Each of an ellipsometer's two columns stands in a shoe; please design the shoe's bottom piece. Measure from the point on the base plate under the column's axis, x sideways, y rearward.

The base plate has M6 threads at x ±25, y -119 and 58. Under the right column it also has a 16 mm cable hole at (0, 56). Its edges lie 79 mm behind the datum and 90 mm outside it.

The column's foot is 80 × 80 mm, with cores for M8 at (±20, ±20) that can be reached only from the end. Two cheeks, 14 mm thick, stand against the column's sides. Their feet run from y -133 to 72 and take M5 screws from above at x ±47, y -106 and 58.

The head hangs in front and tips the columns forward. When two people carry the instrument, each column is pulled up with 450 N. One design must serve both sides, 60 pieces a year.

The sole ties column, cheeks and base plate together, so most of its holes follow from them. It is milled from 6061-T6 and anodised black: first the column's seat and the outline, then the underside.

It measures 108 × 205 mm, which carries both cheeks over their full length. The longer part lies in front, where the head tips the column.

The column's M8 screws must come from below. Their heads are countersunk, so that the sole still lies flat on the base plate. At 12 mm thick it keeps 7 mm of metal above the 5 mm countersinks, and the cheeks' M5 threads can run 12 mm deep. A straight lift of 450 N, shared evenly, puts 450 / 4 = 113 N on each M8 screw. The handle's bar stands 84.5 mm outside the column's axis, which can add up to 450 × 84.5 / (2 × 40) = 475 N to each outer screw, still little for M8.

The 16 mm cable hole has a 0.5 mm lead-in at its top. Both soles have this hole, though only the right one uses it, so there is one piece to make. A 4 mm hole, 10 mm deep, lies in each side.

The model, in build123d:

```python
"""Shoe sole."""

import math
from typing import NamedTuple
from build123d import *

UP = (0, 0, 1)
DOWN = (0, 0, -1)
SIDES = (-1, 1)
CAP = "ISO4762"
COUNTERSUNK = "ISO10642"
PITCH = {1.6: 0.35, 2: 0.4, 2.5: 0.45, 3: 0.5, 4: 0.7, 5: 0.8, 6: 1, 8: 1.25}
CLEARANCE = {1.6: 1.8, 2: 2.4, 2.5: 2.9, 3: 3.4, 4: 4.5, 5: 5.5, 6: 6.6, 8: 9}
COUNTERBORE = {2: 4.4, 2.5: 5, 3: 6.5, 4: 8, 5: 10, 6: 11, 8: 15}
WASHER = {4: (4.3, 9, 0.8), 5: (5.3, 10, 1), 6: (6.4, 12, 1.6)}  # bore, outside, thickness
LEAD_IN = 0.5
GRID = 40


def frame(origin, z, x=None):
    """A place with its z along the given way."""
    return Location(Plane(origin=origin, x_dir=x, z_dir=z))


def seats(points, way, along=None):
    """Places of screw heads that look along way; along is the run of the slot under them."""
    return [frame(point, way, along) for point in points]


def each(frames, *places):
    """The same places in every one of the frames."""
    return [at * place for at in frames for place in places]


def corners(x, y):
    return [(i * x, j * y) for i in SIDES for j in SIDES]


class Screws(NamedTuple):
    """A set of like screws. grip: from the head's seat to the start of the female thread; sunk: depth of the counterbore."""
    standard: str
    d: float
    length: float
    grip: float
    seats: list
    sunk: float = 0

    def on(self, *frames):
        """The set repeated in each of the frames."""
        return self._replace(seats=each(frames, *self.seats))

    def within(self, place):
        """The set as a piece that stands at place sees it."""
        return self.on(place.inverse())

    @property
    def size(self):
        return self.standard, self.d, self.length

    @property
    def washers(self):
        return each(self.seats, Pos(0, 0, -WASHER[self.d][2]))

    @property
    def nuts(self):
        return each(self.seats, Pos(0, 0, -self.grip))


BASE_T = 15
COLUMN = 80
SOLE_T = 12
SOLE_FRONT = -133
SOLE_BACK = 72
CHEEK_T = 14
SHOE_W = COLUMN + 2 * CHEEK_T
SOLE_HOLE_D, SOLE_HOLE_DEEP, SOLE_HOLES = 4, 10, [frame((side * SHOE_W / 2, (SOLE_FRONT + SOLE_BACK) / 2, 8), (side, 0, 0)) for side in SIDES]
CORES = corners(GRID / 2, GRID / 2)
SOLE_SCREWS = Screws(CAP, 6, 25, SOLE_T + WASHER[6][2], [Pos(x, y, SOLE_T + WASHER[6][2]) for x in (-25, 25) for y in (-119, 58)])
COLUMN_SCREWS = Screws(COUNTERSUNK, 8, 30, SOLE_T, seats([(x, y, 0) for x, y in CORES], DOWN))
CHEEK_SCREWS = Screws(CAP, 5, 25, 15, [Pos(side * (COLUMN + CHEEK_T) / 2, y, SOLE_T + 15) for side in SIDES for y in (-106, 58)], sunk=40)


class Bush(NamedTuple):
    """A nylon bush that lines a hole for wires, from its place along z; a flange lies below z = 0."""
    place: Location
    bore: float
    hole: float
    length: float
    flange: float = 0


BASE_BUSH = Bush(Pos(), 13, 16, BASE_T, 1.5)
SOLE_PORT = Pos(0, 56)  # the stage harness runs under the base and rises through the right shoe


def block(x, y, z, mode=Mode.ADD, r=0):
    """A box over three ranges (one number: that width about zero), its upright edges rounded by r."""
    (x0, x1), (y0, y1), (z0, z1) = [sorted(v) if isinstance(v, tuple) else (-v / 2, v / 2) for v in (x, y, z)]
    with BuildSketch(Plane(((x0 + x1) / 2, (y0 + y1) / 2, z0))) as plan:
        if r:
            RectangleRounded(x1 - x0, y1 - y0, r)
        else:
            Rectangle(x1 - x0, y1 - y0)
    extrude(plan.sketch, amount=z1 - z0, mode=mode)


def rod(d, start, end, at=(Pos(),), mode=Mode.ADD):
    """A cylinder from start to end along the z of each place."""
    with Locations(*each(at, Pos(0, 0, (start + end) / 2))):
        Cylinder(d / 2, abs(end - start), mode=mode)


def bore(d, start, end, at=(Pos(),)):
    rod(d, start, end, at, Mode.SUBTRACT)


def bearing_seat(d, mouth, floor, at=(Pos(),)):
    """A bored seat with a lead-in at its mouth."""
    bore(d, mouth, floor, at)
    with Locations(*each(at, frame((0, 0, mouth), UP if floor > mouth else DOWN))):
        Cone(d / 2 + LEAD_IN, d / 2, LEAD_IN, align=(Align.CENTER, Align.CENTER, Align.MIN), mode=Mode.SUBTRACT)


def clear(*sets):
    """Clearance holes, with counterbore or countersink, for sets of screws."""
    for screws in sets:
        bore(CLEARANCE[screws.d], 0, -screws.grip, screws.seats)
        if screws.sunk:
            bore(COUNTERBORE[screws.d], 0, screws.sunk, screws.seats)
        if screws.standard == COUNTERSUNK:
            with Locations(*screws.seats):
                Cone(screws.d / 2, 1.12 * screws.d, 0.62 * screws.d, align=(Align.CENTER, Align.CENTER, Align.MAX), mode=Mode.SUBTRACT)


def thread_depth(screws):
    """From the head's seat to the end of a blind thread, a pitch and a half past the screw's tip."""
    return screws.length + math.ceil(3 * PITCH[screws.d]) / 2


def tap(*sets, through=0):
    """Tapped holes for sets of screws: blind, with the drill's run-out, or through a wall of that thickness."""
    for screws in sets:
        pitch = PITCH[screws.d]
        end = screws.grip + through if through else thread_depth(screws)
        bore(screws.d, -screws.grip, -end, screws.seats)
        if not through:
            bore(screws.d - pitch, -end, -end - 2 * pitch, screws.seats)


with BuildPart() as sole:
    block(SHOE_W, (SOLE_FRONT, SOLE_BACK), (0, SOLE_T))
    bearing_seat(BASE_BUSH.hole, SOLE_T, 0, [SOLE_PORT])
    bore(SOLE_HOLE_D, 0, -SOLE_HOLE_DEEP, SOLE_HOLES)
    clear(SOLE_SCREWS, COLUMN_SCREWS)
    tap(CHEEK_SCREWS, through=SOLE_T)

result = sole.part
```
